The wiping edge of a model car's wiper: it must touch the screen over its whole length through a 110° sweep, in both directions, wet and dry.

It is glued with cyanoacrylate into a straight slot in the wiper's arm, 35 mm long, 1.2 mm wide and 2.4 mm deep. Taking the slot's floor as datum, the screen's face lies 5.7 mm away, give or take 0.3 mm with the stack of parts. The slot's middle is 38 mm from the turning axis. The screen is part acrylic, part ABS, flush, with a filled seam that the lip crosses on each stroke.

The drive can spare 30 N mm for friction. The lip must fall over freely when the stroke reverses. Quantity: 100 a year.

Friction decides how hard the lip may press: 30 N mm at 38 mm is 0.8 N of drag, and on dry plastic I assume a friction coefficient of 1. So it must be soft and thin. I choose EPDM of 40 Shore A, which stands water well, 1 mm thick. It is cut flat from sheet, so it needs no mould.

The depth is 6.2 mm, 0.5 mm more than the nominal 5.7 mm. With the stack at its widest, 6.0 mm, the lip still has 0.2 mm in hand and touches. About 3.8 mm stands free of the slot and lies over to either side as the stroke turns. I estimate 0.2 N of pressure, or 8 N mm at the axis, still to be tested.

A length of 34.5 mm leaves 0.5 mm in the slot. The corners are rounded to 0.5 mm so that they don't catch on the seam.

The model, in build123d:

```python
"""Wiper lip. y = 0 is the edge that stands on the floor of the arm's slot"""

from build123d import *

SHEET_T = 2  # the screen's ABS part
CORNER_R = 0.5
BOSS_H = 4
EAR_DROP = 4.3
SPLINE_H = 3.2
HORN_H = 4
HORN_SOCKET = 2.6
HORN_Z = BOSS_H + SPLINE_H - HORN_SOCKET
SLOT_FLOOR = 0.8
LIP_L, LIP_T, LIP_PRESS = 34.5, 1, 0.5
SEAT_T = 6
SERVO_Y = SHEET_T + SEAT_T - EAR_DROP

with BuildPart() as lip:
    with BuildSketch():
        RectangleRounded(LIP_L, SLOT_FLOOR + HORN_Z + HORN_H - SERVO_Y + LIP_PRESS, CORNER_R, align=(Align.CENTER, Align.MAX))
    extrude(amount=LIP_T)

result = lip.part
```
